In a self-interrupting tattoo machine, this springy contact rides on the swinging bar, closes the circuit at the top of each stroke and cushions the bar's return. It lies on a flat seat under an M4 screw and a 9 mm washer, and the seat ends 5.5 mm ahead of that screw. The fixed contact's round tip meets it 32.7 mm ahead of the screw and 8.3 mm above the seat, pressing with 2.4 N at rest and 13 N if the needle snags; the tip can be screwed in by 1 mm, at 31.5° to the bar. Artists change this part, so it should come away without removing the screw. Yearly need: 30,000.

The contact sits high and far forward, so the strip lies flat under the screw and then bends up 16°, 5.8 mm ahead of it. Hard spring strip 0.6 mm thick is stamped and bent round a 2.4 mm inside radius, four thicknesses. It is formed 1.1° further than drawn, so it follows the contact for about 0.5 mm before the circuit opens.

The blade tapers from 12 to 2.5 mm, which keeps the moving tip light and spreads the bending. At 13 N the bend carries 13 x 28.2 = 367 N mm, or about 510 MPa, which hard strip bears. The blade ends 1.1 mm past the contact point. With the contact 1 mm further in, about 0.4 mm is left, and that limits the adjustment.

A 4.2 mm slot open at the tail lets the spring slide out once the screw is slackened.

The model, in OpenSCAD:

```openscad
/*
Front spring: x runs forward from the bend, 5.8 mm ahead of the screw, and z up from the seat.

BAR_SCREW_X and KNEE_X alone are counted from the hinge of the swinging bar.
*/

$fn = 96;

BAR_SCREW_X = 11.5;
FRONT_T = 0.6;
SPRING_W = 12;
SPRING_R = 2.4;
SPRING_HOLE = 4.2;
KNEE_X = 17.3;
KNEE_ANGLE = 16;
FRONT_TAIL = -11;
FRONT_L = 29.3;
FRONT_TIP = 2.5;

eps = 0.01;

module front_blank() {
    side = SPRING_W / 2;
    shoulder_x = 1;
    shoulder_r = 4;
    corner_r = 1;
    taper = atan((side - FRONT_TIP / 2) / (FRONT_L - shoulder_x));

    // The tail is forked, so that the spring slides out from under the slackened screw
    slot_l = 2 * (BAR_SCREW_X - KNEE_X - FRONT_TAIL) + SPRING_HOLE;

    difference() {
        hull()
            for (s = [-1, 1]) {
                translate([FRONT_TAIL + corner_r, s * (side - corner_r)])
                    circle(r = corner_r);
                translate([shoulder_x - shoulder_r * tan(taper / 2), s * (side - shoulder_r)])
                    circle(r = shoulder_r);
                translate([FRONT_L - corner_r, s * (FRONT_TIP / 2 - corner_r * tan(45 - taper / 2))])
                    circle(r = corner_r);
            }
        translate([FRONT_TAIL, 0])
            hull()
                for (s = [-1, 1])
                    translate([s * (slot_l - SPRING_HOLE) / 2, 0])
                        circle(d = SPRING_HOLE);
    }
}

thickness = FRONT_T;
width = SPRING_W;
angle = KNEE_ANGLE;

setback = (SPRING_R + thickness) * tan(angle / 2);

// Part of the blank between two x positions, taller than the sheet
module blank_between(x1, x2) {
    translate([0, 0, -thickness])
        linear_extrude(3 * thickness)
            intersection() {
                front_blank();
                translate([x1, -width])
                    square([x2 - x1, 2 * width]);
            }
}

// Side view of the bent sheet, a little longer and wider than the blank
module bent_sheet() {
    steps = 16;
    end = FRONT_L + 1;
    function knee(r, a) = [-setback + r * sin(a), SPRING_R + thickness - r * cos(a)];
    function tip(z) = [end * cos(angle) - z * sin(angle), end * sin(angle) + z * cos(angle)];

    rotate([90, 0, 0])
        linear_extrude(width + 2 * eps, center = true)
            polygon(concat(
                [[FRONT_TAIL - 1, 0]],
                [for (i = [0:steps]) knee(SPRING_R + thickness, angle * i / steps)],
                [tip(0), tip(thickness)],
                [for (i = [0:steps]) knee(SPRING_R, angle * (steps - i) / steps)],
                [[FRONT_TAIL - 1, thickness]]
            ));
}

intersection() {
    bent_sheet();
    union() {
        // The tail and the front overlap within the knee, where both have the full width
        blank_between(2 * FRONT_TAIL, 0);
        rotate([0, -angle, 0])
            blank_between(-setback, 2 * FRONT_L);
    }
}
```
